- Gives a toy robot's head its face: a pair of round eyes, for looks only.
- Mounts on a flat front wall 1.6 mm thick, with two 3.2 mm holes 16.2 mm apart and free space behind.
- A visor overhangs the eyes, 6.8 mm above the holes' centre line and 5.3 mm above it beyond 8 mm from the wall. The head's side skirts stand 17 mm from its middle.
- A child pushes the eyes on by hand, without tools or glue, and can pull them off.
- No load but handling; sun and splashes.
- One for each head, 100,000 a year.

Two loose eyes would be easy to lose, so a bar 1.2 mm thick joins them into one ABS moulding. Each eye is a stub 9.6 mm across and 6.2 mm long with a 10.2 mm collar, which stays under the visor. A shallow dish in the front makes the pupil.

The wall is only 1.6 mm thick, and that is the difficulty: prongs 1.7 mm long would break before their barbs passed the hole. Each peg therefore grows from the bottom of a 4.3 mm hollow in the eye, and its slit runs the full depth. The prongs are then 6 mm long to the barbs. Each is D-shaped, with its round side 0.86 mm from the neutral axis, so the 0.28 mm squeeze strains it by 3 × 0.86 × 0.28 / 6² = 2.0%, still short of the 2.5% or so at which ABS yields.

Inside the hollow the peg is 3.85 mm thick, wider than its barbs. The mould parts at the eyes' back: the core forms hollows and slits, two slides the barbs.

The model, in build123d:

```python
"""Eyes. Their back lies on z = 0."""

import math
from build123d import *

HOLE = 3.2
TIGHT = 0.05  # takes the shake out of a peg, which its barbs hold
PEG = HOLE + TIGHT
PEG_BODY = 4.2
PEG_SLOT = 1
PRONG_L = 6
BARB = 0.3
BARB_L = 1.1
LOW_BARB = 0.25  # on short prongs of ABS
BARB_ROOT = PEG + 2 * LOW_BARB + 0.1  # a peg that grows out of a hollow is wider there than its barbs, which leave the mould that way
BARB_BACK = 62  # degrees to the axis: some 30 N pull a peg out unharmed, as a kit needs
DRAFT = 0.6
LEAN = math.tan(math.radians(DRAFT))
BASE_WALL = 1.6
EYE_Y = 8.1
EYE_D = 9.6
EYE_L = 6.2
EYE_COLLAR_D, EYE_COLLAR_L, EYE_HOLLOW, EYE_GRIP = 10.2, 1.8, 4.3, BASE_WALL + 0.1
UP = (Align.CENTER, Align.CENTER, Align.MIN)
DOWN = (Align.CENTER, Align.CENTER, Align.MAX)


def turned(outline):
    """A round solid along z from its (radius, z) outline."""
    with BuildPart() as part:
        with BuildSketch(Plane.XZ):
            Polygon((0, outline[0][1]), *outline, (0, outline[-1][1]), align=None)
        revolve(axis=Axis.Z)
    return part.part


def barbed(grip, d=PEG, barb=BARB, back=BARB_BACK):
    """A peg's end below z = 0, with a barb toward +x and -x."""
    r, tip, lead, inset, ramp = d / 2, -grip - BARB_L, 0.48, 0.03, barb / math.tan(math.radians(back))
    ridge = turned([(r - inset - lead, tip), (r - inset, tip + 0.75), (r - inset, -grip - ramp), (r - inset - 1.4 * barb, 0.4 * ramp - grip)])
    with BuildPart() as end:
        add(turned([(r - lead, tip), (r, tip + 0.75), (r, 0)]))
        with Locations((barb + inset, 0, 0), (-barb - inset, 0, 0)):
            add(ridge)
    return end.part


def slit(grip, length=PRONG_L, width=PEG_SLOT):
    """What parts a barbed end into two prongs, from its tip up."""
    with BuildPart() as gap:
        with BuildSketch(Plane.XZ):
            with Locations((0, -grip - BARB_L)):
                Trapezoid(width + 2 * length * LEAN, length, 90 - DRAFT, align=(Align.CENTER, Align.MIN))
        extrude(amount=PEG_BODY / 2 + 0.2, both=True)
    return gap.part


eyes, r = [(-EYE_Y, 0), (EYE_Y, 0)], EYE_D / 2
with BuildPart() as part:
    Box(2 * EYE_Y, 5, 1.2, align=UP)
    for eye in eyes:
        for radius, length, mode in ((r, EYE_L, Mode.ADD), (EYE_COLLAR_D / 2, EYE_COLLAR_L, Mode.ADD), (r - 1.2, EYE_HOLLOW, Mode.SUBTRACT)):
            with BuildSketch():
                with Locations(eye):
                    Circle(radius)
            extrude(amount=length, taper=1, mode=mode)
    with Locations(*[Pos(*eye) * Rot(Z=90) for eye in eyes]):
        Cone(BARB_ROOT / 2, BARB_ROOT / 2 + 0.05, EYE_HOLLOW, align=UP)
        add(barbed(EYE_GRIP, barb=LOW_BARB))
        add(slit(EYE_GRIP, EYE_GRIP + BARB_L + EYE_HOLLOW), mode=Mode.SUBTRACT)
    with Locations(*[(*eye, EYE_L) for eye in eyes]):
        Cone(r - 1.1, r - 0.9, 0.7, align=DOWN, mode=Mode.SUBTRACT)

result = part.part
```
